The pinion that lifts one end of a backgauge's beam turns inside a round aluminium housing. Its open end needs closing, and the same part must hold the shaft's second bearing in line with the first. The housing is 100 mm outside and bored 76 mm, with four M6 threads in its rim on a circle of 88 mm at 75, 145, 215 and 285 degrees. The bearing is a 6005 (25 x 47 x 12 mm, inner ring about 32 mm outside), carries up to 1.5 kN radially, and its shaft runs on outward through this part. Dust and scale are about; 200 a year.

Alignment decides this part: the bearing must share the housing bore's axis. A 6 mm spigot of 75.94 mm enters the 76 mm bore, and the bearing seat is turned in the same chucking as the spigot, so the two are concentric without any adjustment.

Turned 6061 bar suits that, and the load is small for a seat 12 mm long. The seat is 46.98 mm, a press fit on the outer ring. It starts at the spigot's end and runs 6 mm into the flange, so the bearing lies half inside the housing and the lid adds only 10 mm to its length.

Beyond the seat a 4 mm wall stays as a shoulder. Its 36 mm opening supports the outer ring but clears the turning inner one. It also leaves a gap of 5.5 mm all round the 25 mm shaft, so the lid alone doesn't keep dust and scale out of the bearing. The bearing therefore brings its own seals on both sides: it is ordered as a 6005-2RS, which has the same size as a plain 6005 and fits the same seat. Four 6.6 mm holes are then drilled on the mill to match the rim's threads.

The part in build123d (millimetres):

```python
"""Housing lid."""

import math
from collections import namedtuple
from build123d import *

EZ = Vector(0, 0, 1)
Thread = namedtuple("Thread", "pitch clear counterbore head key")
METRIC = {3: Thread(0.5, 3.4, 6.5, 5.5, 2.5), 4: Thread(0.7, 4.5, 8, 7, 3), 5: Thread(0.8, 5.5, 9, 8.5, 4),
          6: Thread(1, 6.6, 11, 10, 5), 8: Thread(1.25, 9, 14, 13, 6), 10: Thread(1.5, 11, 18, 16, 8),
          16: Thread(2, 17.5, 26, 24, 14)}
LEAD_IN = 0.5
B6005 = (25, 47, 12)  # ordered as 6005-2RS: its seals keep out dust and scale
RING_PRESS = 0.02
HOUSING_D = 100
HOUSING_BORE = 76
HOUSING_RIM_CIRCLE = 88
RIM_ANGLES = (75, 145, 215, 285)
HOUSING_LID_T, HOUSING_LID_SPIGOT, LID_PASSAGE = 10, 6, 36
UP = (Align.CENTER, Align.CENTER, Align.MIN)
DOWN = (Align.CENTER, Align.CENTER, Align.MAX)


def frame(origin, z=EZ, x=None):
    """The place at origin whose z axis, and x axis if given, point those ways."""
    return Plane(Vector(origin), x_dir=x, z_dir=z).location


def ring(d, angles=(45, 135, 225, 315)):
    return [(d / 2 * math.cos(math.radians(a)), d / 2 * math.sin(math.radians(a))) for a in angles]


def level(points, z):
    return [(x, y, z) for x, y in points]


def drill(points, out, d, depth, point=False):
    """Holes into the face that looks along out; a blind one ends in the drill's point."""
    with Locations(*[frame(p, out) for p in points]):
        Cylinder(d / 2, depth, align=DOWN, mode=Mode.SUBTRACT)
    if point:
        with Locations(*[frame(Vector(p) - out * depth, -out) for p in points]):
            Cone(d / 2, 0, d / 2 * math.tan(math.radians(20)), align=UP, mode=Mode.SUBTRACT)


def outline(corners, plane=Plane.XY):
    """A sketch through corners (x, y) or (x, y, radius)."""
    points = [c[:2] for c in corners]
    if sum(a[0] * b[1] - a[1] * b[0] for a, b in zip(points, points[1:] + points[:1])) < 0:
        points.reverse()
    with BuildSketch(plane) as sketch:
        Polygon(*points, align=None)
        for x, y, radius in (c for c in corners if len(c) == 3):
            fillet(sketch.vertices().sort_by_distance((x, y, 0))[0], radius)
    return sketch.sketch


def steps(start, *lengths, edge=LEAD_IN):
    """The contour (radius, z) of stepped diameters (d, to z), chamfered at both ends; a negative edge opens a bore's mouths."""
    points = []
    for d, end in lengths:
        points += [(d / 2, start), (d / 2, end)]
        start = end
    if not edge:
        return points
    (r0, z0), (r1, z1) = points[0], points[-1]
    return [(r0 - edge, z0), (r0, z0 + abs(edge)), *points[1:-1], (r1, z1 - abs(edge)), (r1 - edge, z1)]


def turned(outer, inner=None):
    """The half section between two contours, to revolve about z."""
    return outline([*outer, *(inner or [(0, outer[0][1]), (0, outer[-1][1])])[::-1]], Plane.XZ)


HOUSING_LID = (steps(-HOUSING_LID_SPIGOT, (HOUSING_BORE - 0.06, 0), (HOUSING_D - 0.1, HOUSING_LID_T)),
               steps(-HOUSING_LID_SPIGOT, (B6005[1] - RING_PRESS, B6005[2] - HOUSING_LID_SPIGOT), (LID_PASSAGE, HOUSING_LID_T), edge=-LEAD_IN))

with BuildPart() as lid:
    revolve(turned(*HOUSING_LID), Axis.Z)
    drill(level(ring(HOUSING_RIM_CIRCLE, RIM_ANGLES), HOUSING_LID_T), EZ, METRIC[6].clear, HOUSING_LID_T)

result = lid.part
```
